- Job: one of the two facings on each handle of a pair of pruning shears. It keeps a bare palm off cold steel and spreads a squeeze of up to 300 N.
- Seat: a flat steel tang 2.5 mm thick and 87 mm long, 11.7 mm wide at the ends and 12.8 mm in the middle. A facing lies on each side.
- Front end: a narrow epoxy joint, then a steel neck that stands 4.25 mm above the tang's face.
- Fixing: epoxy, and three two-part rivets on the centre line, 13, 41.5 and 70 mm behind the front. Barrels are 4 mm; heads are 6 mm across and 1.2 mm high and must not stand proud. The rivets close properly with 9 to 10.5 mm between the undersides of their heads.
- Wet hands, rain, sap.
- 200,000 a year, for left and right handles, upper and lower sides.

Wood is warm to the hand and needs no mould. I choose rosewood, a dense hardwood, with the grain along the handle, and oil it after sanding.

The outline follows the tang and is symmetrical about its centre line, so one shape serves all four places. At 200,000 a year that saves sorting and a second routing program.

- The scale is 5 mm thick. With 1.2 mm counterbores, the rivet heads sit 2 × 3.8 + 2.5 = 10.1 mm apart, inside their range, and finish flush.
- Holes are 4.2 mm and counterbores 6.1 mm, which leaves a little room for epoxy.
- The long upper edges and the rear end are rounded to 3 mm for the palm.
- The front slopes down at 30° to 4.25 mm, to meet the top of the neck without a ledge.

The underside is flat and every cut comes from above, so the router needs one set-up.

The part in build123d (millimetres):

```python
"""Scale."""

from math import radians, tan
from build123d import *

PLATE = 5.5
GRIP_L, GRIP_END_W, GRIP_MID_W, GRIP_CORNER = 87, 11.7, 12.8, 5
TANG, SCALE, SCALE_EDGE, NOSE_SLOPE = 2.5, 5, 3, 30
RIVET_FIRST, RIVET_PITCH, RIVET_HEAD_D, RIVET_HEAD_H = 13, 28.5, 6, 1.2
BARREL_D = 4
RIVET_HOLE, COUNTERBORE = BARREL_D + 0.2, RIVET_HEAD_D + 0.1
RIVET_YS = [-RIVET_FIRST - k * RIVET_PITCH for k in range(3)]


def grip_outline(front=0):
    with BuildSketch() as outline:
        with BuildLine():
            side = ThreePointArc((GRIP_END_W / 2, front), (GRIP_MID_W / 2, -GRIP_L / 2), (GRIP_END_W / 2, -GRIP_L))
            Line((0, front), side @ 0)
            Line(side @ 1, (0, -GRIP_L))
            mirror(about=Plane.YZ)
        make_face()
        fillet(outline.vertices().filter_by(lambda v: v.Y < -GRIP_L / 2 and abs(v.X) > 1), GRIP_CORNER)
    return outline.sketch


nose = Plane((0, 0, PLATE - TANG / 2), z_dir=(0, tan(radians(NOSE_SLOPE)), 1))  # slopes down to the neck
with BuildPart() as wood:
    extrude(grip_outline(), SCALE, dir=(0, 0, 1))
    fillet(wood.edges().group_by(Axis.Z)[-1].sort_by(Axis.Y)[:-1], SCALE_EDGE)
    split(bisect_by=nose, keep=Keep.BOTTOM)
    with Locations(*[(0, y, SCALE) for y in RIVET_YS]):
        CounterBoreHole(RIVET_HOLE / 2, COUNTERBORE / 2, RIVET_HEAD_H)

result = wood.part
```
